One tray carries a robot's electronics above its drive. Datum: the robot's middle, x to the side, y to the rear; heights from the tray's underside.

- Rests on four M4 posts at x ±96, y −29 and 62.
- 12 mm pillars pass at x ±88, y −45 and 78.
- Three boards, 100 x 76 mm with M3 holes at 92 x 68: two lengthwise at (±41, 54), one across at (0, −64). Leads come up from below.
- Two drive springs push up with up to 24 N at (±84, 38), each on a 5.7 mm peg.
- The drive frame strikes the underside with up to 104 N at x ±114 to 119, y 36.
- The rear hatch takes two M4 screws at x ±74, height 73, against a face at y 121.
- The wheels' inner faces are at x ±135.
- 1,000 a year; folding radius 2 mm.

This is a flat plate with fixings on it, so I fold it from 2 mm DC01 steel, laser-cut and zinc-plated.

The width comes from the drive frame's stops, which reach x = 119. At 240 mm the plate just covers them and stays 15 mm off each wheel. The posts stand about 20 mm inboard of the blow, so its lever is short.

The front edge is folded down and the rear edge up, each 14 mm high overall, to stiffen the plate across its width. The hatch needs two points much higher than that. Instead of separate brackets, the rear edge carries two ears, 24 mm wide, with holes for clinch nuts at 73 mm.

Boards sit on pressed standoffs in 4.2 mm holes. Under each board is a 44 mm square opening, and two 66 x 20 mm slots let the leads up. The pillars get 13 mm holes, so the loaded tray lifts straight off. The spring pegs sit in 6 mm holes.

The part in FreeCAD (millimetres):

```python
"""Shelf. Here z counts from the floor: the tray's underside lies at z = 139."""

import FreeCAD as App
import Part
from FreeCAD import Vector

HATCH_Z = 212
HATCH_SCREW_X = 74
CASTOR_H = 46
BEAM_Y = 38
SPRING_X = 84
PLATE = 3
SHEET = 2
BEND_R = 2
CHASSIS_TOP = CASTOR_H + PLATE
SHELF_Z, SHELF_HALF, SHELF_POSTS = CHASSIS_TOP + 90, 120, [(x, y) for x in (-96, 96) for y in (-29, 62)]
PILLARS = [(x, y) for x in (-88, 88) for y in (-45, 78)]
SHELF_Y, SHELF_SLOTS, SHELF_SLOT = (-115, 120), [(-46, -11), (46, -11)], (66, 20)
BOARD_HOLES = (92, 68)
POWER_AT, MOTION_AT, COMPUTER_AT = (-41, 54), (41, 54), (0, -64)  # the boards stand lengthwise, the computer across
CLINCH_HOLE = 5.4
SPRING_SEAT_HOLE = 6


def corners(pitch, centre=(0, 0)):
    return [(centre[0] + i * pitch[0] / 2, centre[1] + j * pitch[1] / 2) for i in (-1, 1) for j in (-1, 1)]


UP = Vector(0, 0, 1)
FRONT = Vector(0, -1, 0)
HATCH_SCREWS = [(s * HATCH_SCREW_X, SHELF_Y[1] + SHEET / 2, HATCH_Z) for s in (-1, 1)]


def bar(plane, size, radius, start, end):
    """A bar with round corners along a plane's z; with half its height as radius, a pill."""
    w, h = size[0] / 2, size[1] / 2
    if radius >= h:
        i = w - h
        outline = [
            Part.LineSegment(Vector(-i, -h, start), Vector(i, -h, start)),
            Part.Arc(Vector(i, -h, start), Vector(w, 0, start), Vector(i, h, start)),
            Part.LineSegment(Vector(i, h, start), Vector(-i, h, start)),
            Part.Arc(Vector(-i, h, start), Vector(-w, 0, start), Vector(-i, -h, start)),
        ]
        solid = Part.Face(Part.Wire([c.toShape() for c in outline])).extrude(Vector(0, 0, end - start))
    else:
        solid = Part.makeBox(size[0], size[1], end - start, Vector(-w, -h, start))
        upright = [e for e in solid.Edges if e.BoundBox.XLength < 0.1 and e.BoundBox.YLength < 0.1]
        solid = solid.makeFillet(radius, upright)
    return solid.transformed(plane.toMatrix())


def edges_at(shape, spots):
    """The edges whose middles lie at the spots."""
    return [e for e in shape.Edges if any(e.CenterOfMass.distanceToPoint(p) < 0.01 for p in spots)]


def pierce(part, way, d, spots, deep=SHEET):
    """Round holes in the part, each from its spot along the way."""
    return part.cut([Part.makeCylinder(d / 2, deep + 1, Vector(*p) - way * 0.5, way) for p in spots])


SPRINGS = [(s * SPRING_X, BEAM_Y) for s in (-1, 1)]
SHELF_STANDOFFS = [*corners(BOARD_HOLES[::-1], POWER_AT), *corners(BOARD_HOLES[::-1], MOTION_AT), *corners(BOARD_HOLES, COMPUTER_AT)]

z, (front, back) = SHELF_Z + SHEET / 2, SHELF_Y
t = SHEET / 2

# the folded sheet, seen from the side
profile = [
    (front - t, z - 13), (front - t, z + t), (back - t, z + t), (back - t, HATCH_Z + 10),
    (back + t, HATCH_Z + 10), (back + t, z - t), (front + t, z - t), (front + t, z - 13),
]
points = [Vector(-SHELF_HALF, y, h) for y, h in profile]
shelf = Part.Face(Part.makePolygon(points + points[:1])).extrude(Vector(2 * SHELF_HALF, 0, 0))
inner = [Vector(0, front + t, z - t), Vector(0, back - t, z + t)]
outer = [Vector(0, front - t, z + t), Vector(0, back + t, z - t)]
shelf = shelf.makeFillet(BEND_R, edges_at(shelf, inner))
shelf = shelf.makeFillet(BEND_R + SHEET, edges_at(shelf, outer))

# what is left of the back edge are two ears for the hatch
upright = App.Rotation(Vector(1, 0, 0), 90)
gaps = [bar(App.Placement(Vector(0, back, z + 13 + 60), upright), (2 * HATCH_SCREW_X - 24, 120), 6, -SHEET, SHEET)]
for s in (-1, 1):
    at = Vector(s * (HATCH_SCREW_X + 12 + 30), back, z + 13 + 60)
    gaps.append(bar(App.Placement(at, upright), (60, 120), 6, -SHEET, SHEET))
shelf = shelf.cut(gaps)

shelf = pierce(shelf, FRONT, CLINCH_HOLE, HATCH_SCREWS)
shelf = pierce(shelf, UP, 13, [(*p, SHELF_Z) for p in PILLARS])
shelf = pierce(shelf, UP, 4.5, [(*p, SHELF_Z) for p in SHELF_POSTS])
shelf = pierce(shelf, UP, SPRING_SEAT_HOLE, [(*p, SHELF_Z) for p in SPRINGS])
shelf = pierce(shelf, UP, 4.2, [(*p, SHELF_Z) for p in SHELF_STANDOFFS])
flat = App.Rotation()
shelf = shelf.cut([bar(App.Placement(Vector(*p, SHELF_Z), flat), SHELF_SLOT, 10, -1, 3) for p in SHELF_SLOTS])  # cable ways
shelf = shelf.cut([bar(App.Placement(Vector(*p, SHELF_Z), flat), (44, 44), 8, -1, 3) for p in (POWER_AT, MOTION_AT, COMPUTER_AT)])

result = shelf.removeSplitter()
Part.show(result)
```
